Please design the cover for the open top of a steel post. The post is a box section, 100 x 120 mm outside with an 8 mm wall; its corners are rounded to 12 mm outside and 4 mm inside. The cover keeps tools and rubble from falling in, and bears no more than a hand laid on it.

It must not stand out past the post's sides, where other parts are fitted. Once it is on, the whole post goes through a zinc plating bath. Liquid enters and leaves by a 40 mm hole at the lower end, so air must be able to escape at the top. We build 40 posts a year.

A flat plate is enough here. I laser-cut it from 5 mm S235, which welds to the post and is plated with it.

The plate measures 92 x 112 mm, so its edge lies in the middle of the post's 8 mm wall. That leaves 4 mm of wall outside it as a ledge for the weld bead, which stays within the post's sides, and 4 mm under the plate for it to rest on. The corners have an 8 mm radius, halfway between the post's inner and outer ones, so the ledge is equally wide all round.

A 12 mm hole in the middle lets the air out as the post is lowered into the zinc bath, and back in as it drains.

The part in FreeCAD (millimetres):

```python
"""Column cap."""

import FreeCAD as App
import Part
from FreeCAD import Vector

COLUMN_W, COLUMN_D, COLUMN_WALL, COLUMN_R = 100, 120, 8, 12  # EN 10210 hollow section
COLUMN_CAP_T = 5

w, d = COLUMN_W - COLUMN_WALL, COLUMN_D - COLUMN_WALL
p = Part.makeBox(w, d, COLUMN_CAP_T, Vector(-w / 2, -d / 2, 0))
corners = [e for e in p.Edges if abs(e.CenterOfMass.z - COLUMN_CAP_T / 2) < 1e-6]
p = p.makeFillet(COLUMN_R - COLUMN_WALL / 2, corners)
p = p.cut(Part.makeCylinder(12 / 2, COLUMN_CAP_T))  # vent for the zinc bath

result = p
Part.show(result)
```
